- Hollow shaft of a robot wrist joint: it drives a wave generator at its nose. z = 0 is the nose's end.
- Wave generator: 20 mm recess, 2.7 mm deep; holes for four M2.5 x 8 screws on a 15 mm circle at 45°, 3 mm thick under their heads.
- Lip seal on 20 mm, from z = 4 to 8.
- Front bearing 20 x 32 x 7, from z = 9; it takes thrust both ways. Just ahead of it is 26.5 mm of room.
- Rotor: 26 mm bore, from z = 17 to 35.
- Brake: fixed parts bored 21 mm from z = 39.5; its disc, at z = 41.1 to 43.5, has an 18 mm bore with flats 16.5 mm apart and must float. 0.4 N m.
- Rear bearing 15 x 24 x 5, from z = 48, slid on warm after the brake, and before the tube's bearing and the encoder ring.
- Encoder ring, 15 mm bore, from z = 56 to the shaft's end at 59.5.
- An 8 mm tube runs through; its 8 x 12 x 3.5 bearing sits inside the shaft at z = 54 to 57.5.
- 3,000 rpm, 0.42 N m; 1,500 a year.

A seal lip and two bearings run on this shaft at 3,000 rpm, so it is 42CrMo4, turned, hardened and ground on its seats.

The diameters step so that everything goes on from its own end. The 20 mm nose fills the wave generator's recess and carries seal and front bearing. A 23.5 mm shoulder backs the bearing, and a groove of 19.2 x 0.7 mm ahead of it takes a retaining ring, so thrust is held both ways. The rotor slides over that shoulder onto a 25.94 mm seat, 12 mm long, is bonded there, and stops at a 29 mm collar.

Behind the collar, two ground flats 16.44 mm apart drive the brake disc with 0.06 mm of play, so that it floats. The tail is 15.01 mm at the rear bearing and 14.98 mm beyond, where the encoder ring slips on.

The 10 mm bore clears the tube and opens to 12.02 mm for its bearing, which leaves a wall of 1.5 mm.

CAD program (CadQuery, mm):

```python
"""Small motor shaft. The nose's end, the brief's z = 0, is at z = 36.5 here; z runs toward the tail in both."""

import cadquery as cq

spline_z, spline_top = 33.5, 39.5  # strain wave gear
shaft_bore, nose_d, nose_in, nose_pcd, nose_m, nose_screw = 10, 20, 3, 15, 2.5, 8  # tube and shaft
groove_d, groove_w, guide_d, guide_w = 19.2, 0.7, 12, 3.5  # the shaft's retaining ring and the tube's bearing
front_z, front_w = 45.5, 7  # front flange
stack_z, stack, rotor_bore, rotor_seat = 55.5, 14, 26, 12  # motor
brake_z, flats_d, flats = 76, 18, 16.5  # brake
tail_d, tail_top, rear_z, rear_w = 15, 96, 84.5, 5  # rear bearing
GLUE_GAP = 0.06
CLOSE = 0.02
DISC_PLAY = 0.06  # of a brake disc on its shaft, on the diameter and across the flats
PRESS = 0.01
GUIDE_SINK = 2
LEAD_IN = 0.5
PITCH = {2: 0.4, 2.5: 0.45, 3: 0.5, 4: 0.7, 5: 0.8, 6: 1, 8: 1.25}
CORE = {2: 1.6, 2.5: 2.05, 3: 2.5, 4: 3.3, 5: 4.2, 6: 5, 8: 6.8}


def turned(*corners):
    """A turned piece, from corners (diameter, z) or (diameter, z, chamfer)."""
    points, out = [cq.Vector(c[0] / 2, c[1]) for c in corners], []
    for k, (corner, p) in enumerate(zip(corners, points)):
        sides = (points[k - 1], points[(k + 1) % len(points)])
        out += [p + (q - p).normalized() * corner[2] for q in sides] if any(corner[2:]) else [p]
    return cq.Workplane("XZ").polyline(out).close().revolve(360, (0, 0), (0, 1))


def drill_depth(m, thread):
    return thread + round(3 * PITCH[m] * 2 + 0.5) / 2


nose, shoulder, collar = spline_top - nose_in, front_z + front_w, stack_z + stack + 2
seat, disc_d, tail = rotor_bore - GLUE_GAP, flats_d - DISC_PLAY, rear_z + rear_w
nose_thread = nose_screw - (nose - spline_z) + 1
guide_z = tail_top - GUIDE_SINK - guide_w

shaft = turned(
    (shaft_bore, nose, 0.3), (nose_d + PRESS, nose, LEAD_IN), (nose_d + PRESS, shoulder),
    (nose_d + 3.5, shoulder, 0.3), (nose_d + 3.5, collar - rotor_seat),
    (seat, collar - rotor_seat, 0.3), (seat, collar),
    (rotor_bore + 3, collar, 0.3), (rotor_bore + 3, collar + 2, 0.3), (disc_d, collar + 2),
    (disc_d, rear_z, 0.3), (tail_d + PRESS, rear_z), (tail_d + PRESS, tail),
    (tail_d - CLOSE, tail), (tail_d - CLOSE, tail_top, LEAD_IN),
    (guide_d + CLOSE, tail_top, 0.3), (guide_d + CLOSE, guide_z), (shaft_bore, guide_z, 0.3),
)

groove = (
    cq.Workplane("XY").workplane(offset=front_z - groove_w)
    .circle((nose_d + 1) / 2).circle(groove_d / 2).extrude(groove_w)
)
shaft = shaft.cut(groove)

# tapped from the nose's face
for d, depth in ((nose_m, nose_thread), (CORE[nose_m], drill_depth(nose_m, nose_thread))):
    shaft = shaft.cut(
        cq.Workplane("XY").workplane(offset=nose)
        .polarArray(nose_pcd / 2, 45, 360, 4).circle(d / 2).extrude(depth)
    )

# ground flats that drive the brake disc
flat_y = (flats - DISC_PLAY) / 2 + flats_d / 2
flat_cuts = (
    cq.Workplane("XY").workplane(offset=brake_z)
    .pushPoints([(0, flat_y), (0, -flat_y)]).rect(2 * flats_d, flats_d)
    .extrude(rear_z - brake_z)
)

result = shaft.cut(flat_cuts)
```
